Design the glass-side tray of the outdoor half of a magnetic window cleaner, 100,000 a year. Datum: centre of the glass face, Z away from the glass; the tool travels toward −Y.

- Cover: 150 × 95 mm, R20.5, seam at Z 9.6; skirt 1.1 mm thick, rebate 2.25 mm deep.
- Two magnets, 40 × 30 × 6 mm, at (±30, −3.6), as near the glass as is safe but never touching; up to 145 N each toward the glass. A plate, 100 × 30 × 2.5 mm, lies on them.
- Pad carrier seats at Z 4.8, ahead of Y 16, with 9 mm cups, up to Z 8.1, at (±62, 6), (±56, −32.5) and (0, −32.5). It is open round the magnets and the glide bar, 104 mm wide from Y −20.6 to its rear.
- Glide bar, 4 mm wide, at Y 15.3, back at Z 4.8.
- Rubber blade at Y 23.5: sprung foot 6.4 mm wide, Z 2.8 to 7; it should reach both ends.
- Sponges, 40 × 12 mm, at (±28, −32.5), backed at Z 8.1.
- 2.9 mm screws at (±30, 38), (±62, 6), (±56, −32.5), (0, −32.5).
- Rinsing water must leave ahead of the blade.

Every millimetre of gap costs pull, so the magnet pockets reach down through the tray to Z 0.8, with a floor of only 1.2 mm. The poles then lie 2 mm from the glass. Five ribs along each pocket carry the pull forward over the sponge trench. A rim round both pockets, up to Z 10.5, locates the plate.

The tray is ABS, injection moulded without slides, since every pocket, well and trench opens along Z, and the low beads of the blade channel can be stripped off the core.

The blade channel is 6 mm wide, which squeezes the foot by 0.2 mm a side. A 0.25 mm bead along each side of its mouth holds the foot, and three low ridges stop it creeping. The channel is open at both ends, so the blade can run the full length.

The glide bar lies between the pocket wall and a low fence. Two wells, 9.2 mm across, take the carrier's cups at the sides and locate it; its other three cups stand in the sponge trench. Two slots at the front wall drain the tray ahead of the blade. A lip, 2 mm high, enters the cover.

The model, in CadQuery:

```python
"""Outer base. Outdoors the channel is open at both ends."""

import math
import cadquery as cq

LENGTH, WIDTH, CORNER = 150, 95, 20.5
CARRIER_Z, LAND_Z, SEAT_Z, SEAM_Z = 1, 3, 4.8, 9.6  # carrier's face, land beside the blade, carrier's seat, seam of base and cover
WALL, SIDE, PARTITION, RIB, INSIDE_R, DRAFT, RIB_DRAFT = 2, 2.3, 1.5, 1.2, 0.8, 1, 0.5
PLAY, SKIRT, LIP, LEAD_IN = 0.2, 1.1, 2, 0.3  # the step joint at each seam
FLOOR_Z = SEAT_Z + PARTITION  # the base's floor is an inner wall where the carrier covers it
OUTER_BLADE_Y, CHANNEL_W, CHANNEL_Z, CHANNEL_R, MOUTH_R, STEP_Y = 23.5, 6, 7, 1.2, 0.6, 17.5
BEAD, BEAD_Z, BEAD_RAMP = 0.25, 3.9, 0.4  # a bead along each side of the channel's mouth catches the foot's shoulder
RIDGE_W, RIDGE_H, RIDGE_X = 1.4, 0.5, [-40, 0, 40]  # ridges across the channel's floor bite into the foot, which can't creep along it when soapy
BAR_W = 4
BAR_Y = STEP_Y - PLAY - BAR_W / 2
MAGNET_L, MAGNET_W, MAGNET_T, MAGNET_PITCH, POCKET_Z, POCKET_FLOOR = 40, 30, 6, 60, 0.8, 1.2
POCKET_L, POCKET_W = MAGNET_L + 2 * PLAY, MAGNET_W + 2 * PLAY
MAGNET_Y, MAGNET_Z = BAR_Y - BAR_W / 2 - PLAY - PARTITION - POCKET_W / 2, POCKET_Z + POCKET_FLOOR
MAGNETS = [(s * MAGNET_PITCH / 2, MAGNET_Y) for s in (-1, 1)]
PLATE_L = MAGNET_PITCH + MAGNET_L
PLATE_T = 2.5
PLATE_Z = MAGNET_Z + MAGNET_T
RIM_Z = PLATE_Z + PLATE_T  # the rim round the pockets locates the plate
BASE_RIBS = [x + s * (POCKET_L + PARTITION) / 2 for x, _ in MAGNETS for s in (-1, -0.5, 0, 0.5, 1)]  # five along each pocket
CARRIER_EDGE = 0.4
PAD_Y = -32.5
SPONGE_W = 12
SPONGE_R = 4
SPONGE_PITCH = 56
SPONGE_PLAY = 0.3
DRAIN_L, DRAIN_W, DRAINS = 5, 1.4, [(-40, -44.3), (40, -44.3)]  # at the front wall of a base: they let rinsing water out ahead of the blade
CLAMP = 1.5
CLEAR = 3.3
WELL_D = 6.6
CUP_D = 9
REAR_SCREW_X, REAR_SCREW_Y, SIDE_SCREW_X, SIDE_SCREW_Y = 30, 38, 62, 6
HEAD_Z = SEAM_Z - CLAMP
REAR_SCREWS = [(s * REAR_SCREW_X, REAR_SCREW_Y) for s in (-1, 1)]
SIDE_SCREWS = [(s * SIDE_SCREW_X, SIDE_SCREW_Y) for s in (-1, 1)]
PAD_SCREWS = [(s * SPONGE_PITCH, PAD_Y) for s in (-1, 0, 1)]
CARRIER_SCREWS = SIDE_SCREWS + PAD_SCREWS
SCREWS = REAR_SCREWS + CARRIER_SCREWS


def oblong(z, height, length, width, radius=0, at=((0, 0),), taper=DRAFT):
    """Rounded rectangles at height z, extruded up (or down, if height is negative) and narrowing on the way."""
    way = 1 if height > 0 else -1
    plan = cq.Sketch().push([(x, way * y) for x, y in at]).rect(length, width).reset()
    if radius:
        plan = plan.vertices().fillet(radius).reset()
    plane = cq.Plane(origin=(0, 0, z), xDir=(1, 0, 0), normal=(0, 0, way))
    return cq.Workplane(plane).placeSketch(plan).extrude(abs(height), taper=taper)


def discs(z, height, d, at, taper=DRAFT):
    return cq.Workplane("XY", origin=(0, 0, z)).pushPoints(at).circle(d / 2).extrude(height, taper=taper)


def body(z, height, inset=0):
    return oblong(z, height, LENGTH - 2 * inset, WIDTH - 2 * inset, CORNER - inset)


def pocket(z, height, outset=0, taper=DRAFT):
    return oblong(z, height, POCKET_L + 2 * outset, POCKET_W + 2 * outset, 0.5 + outset, MAGNETS, taper)


def plate(z, height, outset=0, taper=RIB_DRAFT):
    return oblong(z, height, MAGNET_PITCH + POCKET_L + 2 * outset, POCKET_W + 2 * outset, 0.5 + outset, [(0, MAGNET_Y)], taper)


def trench(z, height, outset=0):
    """The room behind the pad, for the sponges and the cups of three screws."""
    outset += SPONGE_PLAY
    return oblong(z, height, 2 * SPONGE_PITCH + SPONGE_W + 2 * outset, SPONGE_W + 2 * outset, SPONGE_R + outset, [(0, PAD_Y)])


def strip(z, height, y0, y1, length=LENGTH + 10):
    """The band from y0 to y1 along the body."""
    return oblong(z, height, length, y1 - y0, at=[(0, (y0 + y1) / 2)])


def level(z):
    """Selects the edges of a part that lie at height z."""
    return cq.selectors.BoxSelector((-LENGTH, -WIDTH, z - 0.01), (LENGTH, WIDTH, z + 0.01), boundingbox=True)


def lean(height, angle=DRAFT):
    return height * math.tan(math.radians(angle))


def channel_section():
    """The blade's channel, seen along it: a round-cornered U, with a bead and a rounded lead-in at each side of its mouth."""
    half = CHANNEL_W / 2
    right = [
        (half + 1, 0),
        (half + 1, LAND_Z),
        (half - BEAD, LAND_Z),
        (half - BEAD, BEAD_Z),
        (half, BEAD_Z + BEAD_RAMP),
        (half - lean(CHANNEL_Z - BEAD_Z), CHANNEL_Z),
    ]
    left = [(-x, y) for x, y in reversed(right)]
    mouth = cq.selectors.BoxSelector((-half, LAND_Z - 0.1, -1), (half, LAND_Z + 0.1, 1))
    return (
        cq.Sketch()
        .polygon(right + left + right[:1])
        .reset()
        .vertices(">Y")
        .fillet(CHANNEL_R)
        .reset()
        .vertices(mouth)
        .fillet(MOUTH_R)
        .reset()
    )


blade_y = OUTER_BLADE_Y
channel_length = LENGTH + 10

near, far = blade_y - CHANNEL_W / 2, blade_y + CHANNEL_W / 2
rib_y0, rib_y1 = PAD_Y - SPONGE_W / 2 - 1, MAGNET_Y - POCKET_W / 2

channel = (
    cq.Workplane("YZ", origin=(-channel_length / 2, blade_y, 0))
    .placeSketch(channel_section())
    .extrude(channel_length)
)

room = (
    body(SEAM_Z + LIP, LAND_Z + WALL - SEAM_Z - LIP, SIDE)
    .cut(strip(LAND_Z, FLOOR_Z - LAND_Z, -WIDTH, STEP_Y + WALL))
    .cut(strip(LAND_Z, CHANNEL_Z + WALL - LAND_Z, near - WALL, far + WALL))
)
room = room.edges(level(LAND_Z + WALL) + level(FLOOR_Z)).fillet(INSIDE_R)

# Tray, lip, and the seat of the pad carrier, which ends in a rounded step
base = (
    body(SEAM_Z, LAND_Z - SEAM_Z)
    .union(body(SEAM_Z, LIP, SKIRT + PLAY))
    .edges(level(SEAM_Z + LIP))
    .chamfer(LEAD_IN)
    .cut(strip(LAND_Z, SEAT_Z - LAND_Z, -WIDTH, STEP_Y))
    .edges(cq.selectors.NearestToPointSelector((0, STEP_Y, LAND_Z)))
    .fillet(CHANNEL_R)
    .cut(room)
)

# Ribs that carry the magnets' pull forward to the pad
rib_spots = [(x, (rib_y0 + rib_y1) / 2) for x in BASE_RIBS]
base = base.union(oblong(FLOOR_Z, RIM_Z - FLOOR_Z, RIB, rib_y1 - rib_y0, at=rib_spots, taper=RIB_DRAFT))

# Magnet pockets reach toward the glass. The glide bar lies between them and a fence on the step; the rim round both locates the backing plate.
base = (
    base.union(pocket(SEAT_Z, POCKET_Z - SEAT_Z, PARTITION))
    .edges(level(POCKET_Z))
    .fillet(CARRIER_EDGE)
    .union(strip(SEAT_Z, CARRIER_Z - SEAT_Z, STEP_Y, STEP_Y + PARTITION, PLATE_L))
    .union(plate(FLOOR_Z, RIM_Z - FLOOR_Z, PARTITION))
    .cut(plate(RIM_Z, -0.5, 0.1 + LEAD_IN, taper=35))
    .cut(plate(RIM_Z, PLATE_Z - 0.3 - RIM_Z, 0.1))
    .cut(pocket(RIM_Z, MAGNET_Z - RIM_Z, 0.1, taper=RIB_DRAFT))
    .cut(oblong(PLATE_Z, FLOOR_Z - PLATE_Z, MAGNET_PITCH - POCKET_L - 2 * PARTITION, POCKET_W, 0.5, [(0, MAGNET_Y)]))
)

# Trench of the sponges, open toward the pad
base = base.union(trench(FLOOR_Z, SEAM_Z - FLOOR_Z, PARTITION)).cut(trench(SEAT_Z, HEAD_Z - SEAT_Z))

# Blade channel
ridge_spots = [(x, blade_y) for x in RIDGE_X]
base = base.cut(channel).union(
    oblong(CHANNEL_Z, -RIDGE_H, RIDGE_W, CHANNEL_W - 2 * CHANNEL_R - 0.4, at=ridge_spots, taper=30)
)

# Screw wells; those at the sides take the carrier's cups and locate it
for spots, z, d in ((SIDE_SCREWS, SEAT_Z, CUP_D + PLAY), (REAR_SCREWS, LAND_Z, WELL_D)):
    base = base.union(discs(z + 1, SEAM_Z - z - 1, d + 2 * PARTITION, spots))
    base = base.cut(discs(z, HEAD_Z - z, d, spots))
base = base.cut(discs(SEAT_Z, 0.5, CUP_D + PLAY + 2 * LEAD_IN, SIDE_SCREWS, taper=35))
base = base.cut(discs(HEAD_Z, CLAMP, CLEAR, SCREWS, taper=0))

# Drains, into the hollow of the carrier
base = base.cut(oblong(SEAT_Z, WALL + INSIDE_R, DRAIN_L, DRAIN_W, 0.5, DRAINS, taper=0))

result = base
```
